- Job: shield the lens of a racing drone's camera in crashes, and hold the camera's tilt.
- Datum: the tilt axis; z is the line of sight, x runs along the axis.
- Camera: body 19 mm wide and high, from z = −7 to 9, with an M2 thread in each side on the axis. Lens barrel 17.5 mm across, from z = 18.3 to 23.5; the glass bulges to 24.4.
- Two fixed walls, inner faces at x = ±12.5. An M2 screw through each wall runs into the camera and draws the wall inward.
- The camera is set by hand from level to 40° up. A floor lies 17 mm below the axis. A roof lies 17 mm above it, with a notch 22 mm wide that starts 5.5 mm ahead of the axis and is open to the front; the guard rises through this notch.
- Load: camera and guard together, about 10 g centred 10 mm ahead of the axis, at 100 m/s² (full thrust with only the battery aboard).
- The picture must stay clear, and the camera's back open for its lead.
- 3,000 a year.

One soft part can do both jobs, so I mould it in TPU: it grips the walls and gives way in a crash.

An arm runs back along each side of the camera to the tilt axis. There a round boss of 7 mm fills the 3 mm between camera and wall, and the screw squeezes it. The load is 0.010 × 100 × 10 = 10 N·mm. With a friction of 0.4 at 2.5 mm radius on two sides, some 5 N of squeeze holds it.

In front, the arms join in a frame round the lens. Its side cheeks reach z = 26.3, which is 1.9 mm past the glass, so a flat surface touches them first. The frame is open above and below behind its bars, and the camera slides in from the rear. At 40° up the frame stands in the roof's notch; it is at most 21.2 mm wide there, which leaves 0.4 mm on each side.

Inside and outside taper toward the nose, so the core draws out backward. Only the arms' inner faces run straight, for 13.5 mm beside the camera; once the slides are back, the soft arms spring off the core. A slide on each side forms the boss and its 2.3 mm hole.

CAD program (build123d, mm):

```python
"""Lens guard. A frame round the lens, with an arm back to each pivot."""

from build123d import *

M2_CLEAR = 2.3
SIDE_X = 12.5  # inner face of the side plates
CAMERA_W = 19
CAMERA_FRONT = 9
GUARD_H, GUARD_BACK, GUARD_BAR, GUARD_NOSE, GUARD_EAR = 11.5, 19, 23, 26.3, 4.5
GUARD_OUTSIDE, GUARD_INSIDE, GUARD_OPENING = (11.8, 10.2), (9.5, 8.8), (9.9, 9)  # half widths and half heights, at the rear and at the front


def outline(corners, radius=0):
    """A face through corners (x, y) or (x, y, radius)."""
    with BuildSketch() as face:
        with BuildLine():
            FilletPolyline([c[:2] for c in corners], radius=[c[2] if len(c) > 2 else radius for c in corners], close=True)
        make_face()
    return face.sketch


def guard_body(half_widths, half_heights, radius, start):
    """A drafted bar along the line of sight, from start to the guard's nose."""
    with BuildPart() as bar:
        for z, x, y in zip((start, GUARD_NOSE), half_widths, half_heights):
            with BuildSketch(Plane.XY.offset(z)):
                RectangleRounded(2 * x, 2 * y, radius)
        loft()
    return bar.part


def guard_outside():
    return guard_body(GUARD_OUTSIDE, (GUARD_H + 1.7, GUARD_H), 2.5, -GUARD_EAR)


def guard_inside():
    with BuildPart() as room:
        add(guard_body(GUARD_INSIDE, GUARD_OPENING, 1, CAMERA_FRONT))
        with BuildSketch(Plane.XY.offset(CAMERA_FRONT)):
            Rectangle(CAMERA_W, 3 * GUARD_H)
        extrude(amount=-CAMERA_FRONT - 2 * GUARD_EAR)
        with BuildSketch(Plane.XY.offset(CAMERA_FRONT)):  # open above and below, behind the bars
            Rectangle(CAMERA_W, 3 * GUARD_H)
        with BuildSketch(Plane.XY.offset(GUARD_BACK)):
            Rectangle(CAMERA_W - 0.9, 3 * GUARD_H)
        loft()
    return room.part


h, e = GUARD_H + 1, GUARD_EAR
side = [(-e, -e, e - 0.5), (6, -e - 1, 6), (15, -h, 0), (GUARD_BAR - 0.5, -h, 0), (GUARD_NOSE, -5.5, 4), (GUARD_NOSE, 5.5, 4), (GUARD_BAR - 0.5, h, 0), (GUARD_BACK, h, 0), (GUARD_BACK, e + 0.5, 2), (-e, e, e - 0.5)]
with BuildPart() as guard:
    add(guard_outside())
    extrude(Plane.ZY * outline(side), amount=SIDE_X, both=True, mode=Mode.INTERSECT)
    Cylinder(e - 1, 2 * SIDE_X, rotation=(0, 90, 0))  # soft bosses, squeezed by the pivot screws so that the tilt stays set
    add(guard_inside(), mode=Mode.SUBTRACT)
    Cylinder(M2_CLEAR / 2, 2 * SIDE_X, rotation=(0, 90, 0), mode=Mode.SUBTRACT)

result = guard.part
```
